A camera turret of about 0.2 kg hangs in a round well, 47.5 mm in radius, under a drone's nose, and may sway 2.5 mm there. The part in question joins the turret's pan motor, below, to four rubber dampers, above. From the pan axis, the dampers' M2.5 studs are 22 mm ahead, behind and to each side, at the corners of a square; the motor has four M2 screws on a 16 mm circle, at 45 degrees to straight ahead, and a hollow shaft whose leads pass up through an 8 mm bush for a 9.5 mm hole. A 13 x 32 mm controller board lies on top, 19 mm ahead. The motor's own lead comes up 19 mm to the left. A 3 mm stud, 20 mm to the right, must stop the turret's turn. Loads reach 3 g. Fifty a year.

All the interfaces lie in one plane, so this is a flat plate: 1.5 mm 5052 aluminium, laser-cut and tumbled. At 3 g it carries about 6 N, shared by four corners.

It is 54 mm square with 5 mm corners. Those reach 36 mm from the axis, so the well leaves over 11 mm, far more than the sway.

The centre hole is 9.5 mm for the bush, which keeps the leads off the cut edge. Round it are four 2.4 mm holes for the motor, and near the corners four of 2.9 mm for the dampers.

A slot of 30 x 9 mm on the left passes the motor's lead. A like slot behind and two 9 mm holes on the right are cut as well. The front stays whole, so that the board can be taped there. The stop's stud clinches into a 3 mm hole 20 mm from the axis.

CAD program (FreeCAD, mm):

```python
"""Turret plate."""

import math
import FreeCAD as App
import Part
from FreeCAD import Vector

SHEET = 1.5  # the plate's thickness
CLEAR = {2: 2.4, 2.5: 2.9, 3: 3.4, 4: 4.5}  # clearance holes, by thread
CABLE_BUSH = (9.5, 8, 11.4, 0.6)  # hole, bore, flange, its thickness
GIMBAL_HOLES = [(8 * math.cos(math.radians(a)), 8 * math.sin(math.radians(a))) for a in (45, 135, 225, 315)]  # M2 on a 16 circle
PLATE = 54
DAMPER_AT = 22
PAN_STOP_Y, PAN_STOP = 20, (3, 8)  # diameter and length; a like stud on the turning part of the turret, below, meets the plate's at 171 degrees each way


def hole(x, y, radius):
    return Part.makeCylinder(radius, SHEET, Vector(x, y, 0))


def slot(length, width):
    r = width / 2
    h = length / 2 - r
    outline = Part.Wire([
        Part.LineSegment(Vector(-h, -r, 0), Vector(h, -r, 0)).toShape(),
        Part.Arc(Vector(h, -r, 0), Vector(h + r, 0, 0), Vector(h, r, 0)).toShape(),
        Part.LineSegment(Vector(h, r, 0), Vector(-h, r, 0)).toShape(),
        Part.Arc(Vector(-h, r, 0), Vector(-h - r, 0, 0), Vector(-h, -r, 0)).toShape(),
    ])
    return Part.Face(outline).extrude(Vector(0, 0, SHEET))


plate = Part.makeBox(PLATE, PLATE, SHEET, Vector(-PLATE / 2, -PLATE / 2, 0))
corners = [e for e in plate.Edges if e.BoundBox.ZLength > SHEET / 2]
plate = plate.makeFillet(5, corners)

cuts = [hole(0, 0, CABLE_BUSH[0] / 2)]
cuts += [hole(x, y, CLEAR[2] / 2) for x, y in GIMBAL_HOLES]
cuts.append(slot(30, 9).translated(Vector(0, 19, 0)))
cuts += [hole(x, -19, 4.5) for x in (-10, 10)]
cuts.append(hole(0, -PAN_STOP_Y, PAN_STOP[0] / 2))
cuts.append(slot(30, 9).rotated(Vector(0, 0, 0), Vector(0, 0, 1), 90).translated(Vector(-19, 0, 0)))
cuts += [hole(x, y, CLEAR[2.5] / 2) for x in (-DAMPER_AT, DAMPER_AT) for y in (-DAMPER_AT, DAMPER_AT)]

result = plate.cut(cuts)
Part.show(result)
```
